Two rows of spur gears, one on each side of a central plate, link the front and rear wheels of a small crawler. Design that plate, 60 a year.

Origin: midway between the axles, at axle height, in the body's middle plane. Seven gear pins, 5 mm in diameter, cross the plate at x = 0, ±33, ±66 and ±94.5. On each pin, either side, sits a 5 x 13 x 4 ball bearing with its inner face 3 mm from the middle plane; the inner ring is 7.6 mm across. The gears reach 17.5 mm from the axle line. The body's floor lies 18.5 mm below that line, and a circuit-board tray rests on the plate 18.5 mm above it.

A pin can see 500 N from the teeth on each side. The plate, with its gears on, must lift out as one unit and go back in the same place. It runs in dry gas with some grease.

With all seven pins in one plate, the gear centres depend on one drilling set-up and not on the body. It is cut from 6 mm flat bar of 6061-T6, 200 mm long and 37 high, so only edges, ends, holes and shallow reliefs are milled.

The pins are pressed in. With 500 N acting 2 mm out from the plate's face, a 5 mm pin bends at about 80 MPa there.

The bearings' inner rings rest on the plate, but their outer rings turn. A ring-shaped relief, 0.3 mm deep and from 7.4 to 15 mm across, keeps them from rubbing.

Four 3.4 mm holes run down through the full height, between the pins. Long M3 screws through them clamp tray, plate and floor together, and leave 1.3 mm of wall on each side. Two dowel holes in the underside, at x = ±48, bring the plate back to its place.

CAD program (CadQuery, mm):

```python
"""Spine."""

import cadquery as cq

CLEAR = {2: 2.2, 2.5: 2.7, 3: 3.4, 4: 4.5, 5: 5.5, 6: 6.6}  # clearance holes
LEAD_SMALL = 0.3
DOWEL = 3
WHEELBASE = 189
DECK = -18.5
SPINE_SCREWS = [-80, -16, 16, 80]
SPINE_DOWELS = [-48, 48]
SPINE_DOWEL_DEPTH = 5
MODULE = 1
IDLER_TEETH = 33
IDLER_XS = [k * MODULE * IDLER_TEETH for k in range(-2, 3)]
PIN_XS = [-WHEELBASE / 2, *IDLER_XS, WHEELBASE / 2]
SPINE_T, SPINE_L, SPINE_TOP = 6, 200, 18.5
GEAR_BEARING = (5, 13, 4)
SPINE_RELIEF = (7.4, 15, 0.3)  # round each pin, for the bearing's outer ring
PIN_D = GEAR_BEARING[0]

spine = (
    cq.Workplane("XY")
    .box(SPINE_L, SPINE_T, SPINE_TOP - DECK)
    .faces("<Y")
    .workplane(origin=(0, 0, 0))
    .pushPoints([(x, 0) for x in PIN_XS])
    .hole(PIN_D)
    .faces("<Y or >Y")
    .edges("%CIRCLE")
    .chamfer(LEAD_SMALL)
)

for side in ("<Y", ">Y"):
    spine = (
        spine.faces(side)
        .workplane(origin=(0, 0, 0))
        .pushPoints([(x, 0) for x in PIN_XS])
        .circle(SPINE_RELIEF[1] / 2)
        .circle(SPINE_RELIEF[0] / 2)
        .cutBlind(-SPINE_RELIEF[2])
    )

spine = (
    spine.faces(">Z")
    .workplane(origin=(0, 0, 0))
    .pushPoints([(x, 0) for x in SPINE_SCREWS])
    .hole(CLEAR[3])
    .faces("<Z")
    .workplane(origin=(0, 0, 0))
    .pushPoints([(x, 0) for x in SPINE_DOWELS])
    .cskHole(DOWEL + 0.05, DOWEL + 0.05 + 2 * LEAD_SMALL, 90, depth=SPINE_DOWEL_DEPTH + 1)
)

result = spine
```
